Round reed switches, 4 mm in diameter, lie in open channels along the sides of an air cylinder. Each needs a holder that grips it and lets it be slid and reset. Two go on each cylinder, so 10,000 a year.

Heights are from the screw's axis, distances outward from the flat wall that the holder sits on.
- Screw: No. 4-40 × 5/16 inch, button head 5.4 mm across, into a tapped hole in the wall. At least 3.5 mm of it must enter the wall.
- Channel: 2.2 mm radius, centred 3.5 below the axis and 1.6 out.
- The wall's top edge is 2.5 above the axis; a ledge lies 5.5 below.
- The holder must not disturb the magnetic field that the switch reads.
- Indoor use, set with one hex key.

The shape is the same along the whole width, and 10,000 pieces need only some 70 m of section plus saw cuts. An aluminium extrusion, sawn to 7 mm, slotted and anodised black, does this with little machining, and it is non-magnetic.

The section is 4 mm thick under the screw, which leaves 3.9 mm of the screw for the wall. It reaches from 2.2 above the axis to 5.3 below, just clear of the ledge.

The jaw has the switch's own 2.0 mm radius but is centred 1.05 mm from the wall. A switch pressed into its channel is centred at 1.4 mm, so the jaw meets it 0.35 mm before the clamp is home, and the screw has something to grip with. The 3.2 mm screw hole is lengthened by 0.9 mm toward the jaw so that the clamp can rock onto the switch. This slot opens into the jaw.

The part in CadQuery (millimetres):

```python
"""Switch clamp."""

from math import isclose, sqrt
import cadquery as cq

CHANNEL_Z = 4.5
SCREW_Z = 8.0
CLAMP_W, CLAMP_T = 7.0, 4.0
CLAMP_TOP, CLAMP_FOOT = 2.2, -5.3  # from the screw's axis
JAW_R, JAW_Y, JAW_Z = 2.0, 1.05, CHANNEL_Z - SCREW_Z  # meets a 4 mm switch 0.35 before it is screwed home
CLAMP_EDGE_R = 0.2
CLAMP_HOLE_D, CLAMP_SLOT = 3.2, 0.9  # a slot under the screw's head lets the clamp rock onto the switch


def clamp_body():
    """The extruded clamp: its back is at 0, its screw's axis at height 0, its jaw below."""
    return (
        cq.Workplane("YZ")
        .moveTo(0, CLAMP_TOP)
        .lineTo(CLAMP_T, CLAMP_TOP)
        .lineTo(CLAMP_T, CLAMP_FOOT)
        .lineTo(JAW_Y + JAW_R, CLAMP_FOOT)
        .lineTo(JAW_Y + JAW_R, JAW_Z)
        .threePointArc((JAW_Y, JAW_Z + JAW_R), (0, JAW_Z + sqrt(JAW_R**2 - JAW_Y**2)))
        .close()
        .extrude(CLAMP_W / 2, both=True)
        .edges("|X")
        .filter(lambda e: not isclose(e.Center().z, JAW_Z, abs_tol=1e-5))
        .fillet(CLAMP_EDGE_R)
    )


slot = (
    cq.Workplane("ZX")
    .center(-CLAMP_SLOT / 2, 0)
    .slot2D(CLAMP_SLOT + CLAMP_HOLE_D, CLAMP_HOLE_D)
    .extrude(CLAMP_T)
)

result = clamp_body().cut(slot)
```
